On the inside of each thigh, a robot's cover has a round service opening over the knee drive's electronics. It needs a lid that a technician can remove by hand.

From the opening's centre, the hole has a 48 mm radius and the flat land round it ends at 54 mm. Toward the robot's front and rear, the cover then falls away by 11 mm over the next 7 mm. The wall is 2.2 mm thick. Plugs and wires need the space inside, so keep within 3 mm of the wall's inner face.

The knee can turn at 860°/s and the thigh swings with the dance, so the lid must not rattle or fly off. People will see it close up. We fit 2,000 a year in dry, indoor robots.

I mould the lid in PC-ABS with its fastening built in. Its rim has a 51 mm radius, which covers the hole by 3 mm and stays 3 mm inside the land's edge.

The lid is a shallow dome, 6 mm high with a 2.2 mm top wall, and hollow to leave the plugs more space. A raised tongue brings the height to 8 mm. Left solid, it would make the wall 4.2 mm thick there, and its face would be likely to sink where people look. So the hollow rises 2 mm under the tongue, keeping 2.2 mm in from its sides, and the top wall stays 2.2 mm.

Under the rim, four bows are fixed at both ends and carry a barb in the middle, 0.5 mm beyond the hole's radius. The barb's slope draws the lid onto the wall. Once seated it only just touches the hole's edge, so freedom from rattle depends on the moulded fit and needs a test.

The bows are 1.6 mm thick over 23.2 mm. Snapping in strains them 12 × 0.5 × 1.6 / 23.2² = 1.8 %. A 1 mm bow over 14.5 mm would be as stiff but would see 2.9 %. They reach 1.8 mm behind the wall. Two slides form them from the sides.

With a smooth rim, the lid couldn't be taken off by hand. Each barb takes about 18 N to press in, so on its 45° slope, with friction of 0.3, the four together hold about 130 N, and such a rim lies flat on the land with nothing to pull. So the rim has two tabs, one to the front and one to the rear (the program's Y axis), each midway between two bows, 25 mm wide, 3.2 mm thick and reaching out to a 68 mm radius. Their corners are rounded to 6 mm, since whatever catches a tab pulls on the lid too. The cover's slope stops a fingertip 12 mm thick at a 59 mm radius, so it gets 9 mm under a tab, and frees two barbs at a time with about 55 N. That pull needs a test on the first mouldings.

CAD program (build123d, mm):

```python
"""Thigh cap. Dark lid over the knee unit's driver."""

import math
from typing import NamedTuple
from build123d import *

X, Y, Z = Vector(1, 0, 0), Vector(0, 1, 0), Vector(0, 0, 1)
WALL = 2.2  # covers
DRAFT, END_DRAFT, SIDE_DRAFT = [math.tan(math.radians(a)) for a in (1, 0.65, 1.5)]  # of mouldings: walls, end faces, and the skin at the parting
PARTING_GAP = 0.1  # a side, between two half shells
WAYS = {"x": X, "y": Y, "z": Z}


def polar(radius, angle, z=0):
    return Vector(radius * math.cos(math.radians(angle)), radius * math.sin(math.radians(angle)), z)


def frame(origin, z_dir, x_dir=None):
    if x_dir is None:
        across = X if abs(Vector(z_dir).normalized().X) < 0.9 else Y
        x_dir = Vector(z_dir).cross(across).cross(Vector(z_dir))
    return Plane(origin, x_dir, z_dir).location


def across(axis, level):
    """The sketch plane across an axis. Its coordinates are (y, z), (x, z) or (x, y)."""
    return {"x": Plane.YZ.offset(level), "y": Plane.XZ.offset(-level), "z": Plane.XY.offset(level)}[axis]


def outline(*corners):
    """A sketch through corners (u, v), or (u, v, radius) where they are rounded."""
    points, ends = [Vector(c[0], c[1]) for c in corners], []
    for k, (corner, p) in enumerate(zip(corners, points)):
        if len(corner) < 3 or not corner[2]:
            ends.append((p,))
            continue
        a, b = (points[k - 1] - p).normalized(), (points[(k + 1) % len(points)] - p).normalized()
        half, r = math.acos(a.dot(b)) / 2, corner[2]
        ends.append((p + a * (r / math.tan(half)), p + (a + b).normalized() * (r / math.sin(half) - r), p + b * (r / math.tan(half))))
    return closed(ends)


def belt(*wheels):
    """The sketch inside a belt that runs anticlockwise round wheels (u, v, radius); radius 0 is a corner."""
    normals, ends = [], []
    for (u, v, r), (p, q, s) in zip(wheels, wheels[1:] + wheels[:1]):
        normals.append(math.degrees(math.atan2(q - v, p - u) - math.acos((r - s) / math.hypot(p - u, q - v))))
    for k, (u, v, r) in enumerate(wheels):
        wrap = (normals[k] - normals[k - 1]) % 360
        ends.append([Vector(u, v) + polar(r, normals[k - 1] + wrap * f) for f in ((0, 0.5, 1) if r else (0,))])
    return closed(ends)


def closed(ends):
    edges = []
    for this, following in zip(ends, ends[1:] + ends[:1]):
        if len(this) == 3:
            edges.append(Edge.make_three_point_arc(*this))
        if (following[0] - this[-1]).length > 1e-6:
            edges.append(Edge.make_line(this[-1], following[0]))
    return Face(Wire(edges))


def disc(radius, u=0, v=0):
    return Face(Wire.make_circle(radius, Plane((u, v, 0))))


def oblong(u0, u1, v0, v1, radius=0):
    return outline((u0, v0, radius), (u1, v0, radius), (u1, v1, radius), (u0, v1, radius))


def prism(sketch, axis, start, end):
    return Solid.extrude(across(axis, start) * sketch, WAYS[axis] * (end - start))


def drafted(sketch, axis, start, end, slope=DRAFT, less=0):
    """A prism of lines and arcs whose walls lean in from start to end (out, if slope is negative); less moves them all in."""
    edges = sketch.outer_wire().order_edges()
    first = edges[0]
    inward = Z if sketch.is_inside(first @ 0.5 + Z.cross(first % 0.5) * 0.05) else -Z

    def ring(level, by):
        if len(edges) == 1:
            return across(axis, level) * Wire.make_circle(first.radius - by, Plane(first.arc_center))
        corners = [e @ 0 + inward.cross(before % 1 + e % 0) * (by / (1 + (before % 1).dot(e % 0))) for before, e in zip([edges[-1], *edges], edges)]
        return across(axis, level) * Wire([Edge.make_line(a, b) if e.geom_type == GeomType.LINE else Edge.make_three_point_arc(a, e @ 0.5 + inward.cross(e % 0.5) * by, b)
                                           for e, a, b in zip(edges, corners, corners[1:] + corners[:1])])

    return Solid.make_loft([ring(start, less), ring(end, less + slope * abs(end - start))], ruled=True)


def half_section(*corners):
    """A sketch in the XZ plane through (r, z), or (r, z, chamfer)."""
    points, out = [Vector(c[0], c[1]) for c in corners], []
    for k, (corner, p) in enumerate(zip(corners, points)):
        sides = (points[k - 1], points[(k + 1) % len(points)])
        out += [p + (q - p).normalized() * corner[2] for q in sides] if len(corner) > 2 else [p]
    return Plane.XZ * outline(*[(p.X, p.Y) for p in out])


def round_body(*corners):
    return Solid.revolve(half_section(*corners), 360, Axis.Z)


def cone(radius, start, end, slope=DRAFT):
    return round_body((0, start), (radius, start), (radius - slope * abs(end - start), end), (0, end))


def finished(builder, *holes, blank=None):
    """Drills the part. The piece keeps its holes, and its shape before them, for the programs."""
    undrilled, holes = builder.part, [h for some in holes for h in some]
    piece = Part((undrilled.cut(*[h.cutter() for h in holes]) if holes else undrilled).solids())
    piece.undrilled, piece.holes, piece.blank, piece.mould = undrilled, holes, blank, None
    return piece


def flip(v):
    return Vector(v.X, -v.Y, v.Z)


def cut(*shapes):
    add(list(shapes), mode=Mode.SUBTRACT, clean=False)


def beyond(axis, level, side):
    """All that lies on one side of a parting plane."""
    return prism(oblong(-2000, 2000, -2000, 2000), axis, level, level + side * 2000)


class Mould(NamedTuple):
    """The body that the cavity shapes, the rooms that the core takes out of it, the way that the cavity leaves, the parting plane's level
    that way, and the slides (shape, way out)."""

    outside: Solid
    rooms: list
    pull: Vector
    rim: float = PARTING_GAP
    slides: tuple = ()

    def mirrored(self):
        return Mould(self.outside.mirror(Plane.XZ), [room.mirror(Plane.XZ) for room in self.rooms], flip(self.pull), self.rim,
                     [(shape.mirror(Plane.XZ), flip(out)) for shape, out in self.slides])

    def piece(self, *holes):
        with BuildPart() as part:
            add(self.outside.cut(frame(self.pull * self.rim, self.pull) * beyond("z", 0, -1)), clean=False)
            for room in (*self.rooms, *[shape for shape, _ in self.slides]):
                cut(room)
        piece = finished(part, *holes)
        piece.mould = self
        return piece


BARB, BOW_BEARING = 0.5, 58


def snap_cap(dome, hollow, radius, thick=1):
    """The mould of a cap: under z = 0 two slides leave four springy bows, each with a barb whose ramp draws the cap onto an opening of that radius"""
    r, grip = radius - 0.1, WALL + BARB
    inside, tip, end = r - thick - 0.1, radius + BARB, -grip - 1.3
    posts, bow = [round_body((inside - 1, top), (r, top), (r, end - 2), (inside - 1, end - 2)) for top in (1, -1)]
    barb = round_body((inside, 0.1 - WALL), (r, 0.1 - WALL), (tip, -grip), (tip, -grip - 0.3), (r, end), (inside, end))
    x, slant, _ = polar(1, BOW_BEARING)
    skirt = []
    for u in (-x * r, x * r):
        whole, span, middle = [prism(oblong(u - w * slant / 2, u + w * slant / 2, -99, 99), "z", -10, 2) for w in (19 * thick, 14.5 * thick, 4)]
        skirt += [*(posts & whole).cut(span).solids(), *(bow & span).solids(), *(barb & middle).solids()]
    slides = [(prism(oblong(-120, 120, 0, 120 * s), "z", end - 1, 0).cut(*skirt), Y * s) for s in (1, -1)]
    room = round_body((0, end - 1), (inside + 0.1, end - 1), (inside, 0), *hollow)
    return Mould(dome.fuse(cone(tip + 1, 0, end - 1, 0)), [room], Z, end, slides)


def lobe_sides(radius):
    return belt((0.2 * radius, 0, 0.25 * radius), (radius, -0.8 * radius, 0), (radius + 1, 0, 0), (radius, 0.8 * radius, 0))


def cap_lobe(radius, start, end):
    """The raised tongue of a driver's lid, from its middle out along x."""
    tongue = disc(radius) & lobe_sides(radius)
    lobe = prism(tongue.face(), "z", start, end)
    return lobe.chamfer(1.4, None, lobe.edges().group_by(Axis.Z)[-1])


def lobe_core(radius, start, end):
    """The room under the tongue, a wall's thickness in from its sides."""
    return drafted(lobe_sides(radius), "z", start, end, less=WALL) & cone(radius - WALL, start, end)


tabs = drafted(oblong(-12.5, 12.5, -68, 68, 6), "z", 0, 3.2)  # for the fingers; one bar, whose middle the hollow takes out
dome = round_body((0, 6), (44, 6), (50, 3), (51, 1), (51, 0), (0, 0)).fuse(cap_lobe(43, 5, 8), tabs)

cap = snap_cap(dome, [(42, 3.8), (0, 3.8)], 48, thick=1.6)
result = cap._replace(rooms=[*cap.rooms, lobe_core(43, 3, 8 - WALL)]).piece()
```
